Floor of a radio-controlled rover's metal box frame. It carries the electrics and brings them out when it is removed from below. Datum: its centre, x forward.

- Frame: threaded M3 holes at x = ±69, y = ±80. The frame's end flanges begin at x = ±103.5. The panel should hold the frame square.
- Tracks run on both sides, from y = ±86.5 outward, and stay on while the floor comes out.
- Driver board: four M3 screws, 67 x 51 mm apart, centred at x = 48.
- Battery: 57.4 mm long, 85 mm wide, 245 g, centred at x = -36. Two 12 mm straps, 28 mm apart, go round it and the floor.
- Radio receiver: taped on at x = 38, y = -60. It works at 2.4 GHz and has no outside aerial.
- All the electrics weigh about 0.4 kg.
- Quantity: 500 a year, for dry rooms.

A metal floor would screen the receiver from below, so this is 3.2 mm polycarbonate, which 2.4 GHz passes through and which takes knocks from below. It is flat and needs only a router; a laser would char polycarbonate this thick.

The plate is 206 x 169 mm. That leaves 0.5 mm to each end flange and 2 mm to each track, so it drops straight out. Four 3.4 mm holes take the frame's screws, and once these are tight the plate braces the frame against going out of square.

Under 4 N of electrics at the middle of its 160 mm span it sags about 0.3 mm, as a plain strip.

The strap slots are 3.4 mm wide and 17.4 mm long, with round ends. Their inner edges lie at y = ±42.5, level with the battery's sides, so the straps pull straight down beside it. Four more 3.4 mm holes take the driver board's screws.

The part in CadQuery (millimetres):

```python
"""Bottom panel."""

import cadquery as cq

PANEL_T = 3.2  # 1/8 inch polycarbonate
FLOOR_SCREW_Y = 80.0  # between the tracks
PANEL_SCREW_X = 69.0
M3_CLEAR = 3.4
PANEL_L = 206.0
PANEL_CORNER = 2.0
FLOOR_W = 169.0  # the bottom panel carries the electrics, and comes out between the tracks
BOARD_HOLES = (67.0, 51.0)
BOARD_X = 48.0
CELL_D = 17.0
CELLS_IN_ROW = 5
PACK_W = CELLS_IN_ROW * CELL_D
BATTERY_X = -36.0
STRAP_SPAN = 28.0
STRAP_SLOT = (14.0, 3.4)


def panel_blank(width, screw_y):
    return (
        cq.Workplane("XY")
        .box(PANEL_L, width, PANEL_T, centered=(True, True, False))
        .edges("|Z")
        .fillet(PANEL_CORNER)
        .cut(
            cq.Workplane("XY")
            .rarray(2 * PANEL_SCREW_X, 2 * screw_y, 2, 2)
            .circle(M3_CLEAR / 2)
            .extrude(PANEL_T)
        )
    )


board_holes = (
    cq.Workplane("XY", origin=(BOARD_X, 0, 0))
    .rarray(*BOARD_HOLES, 2, 2)
    .circle(M3_CLEAR / 2)
    .extrude(PANEL_T)
)

strap_slots = (
    cq.Workplane("XY", origin=(BATTERY_X, 0, 0))
    .rarray(STRAP_SPAN, PACK_W + STRAP_SLOT[1], 2, 2)
    .slot2D(STRAP_SLOT[0] + STRAP_SLOT[1], STRAP_SLOT[1])
    .extrude(PANEL_T)
)

result = panel_blank(FLOOR_W, FLOOR_SCREW_Y).cut(board_holes).cut(strap_slots)
```
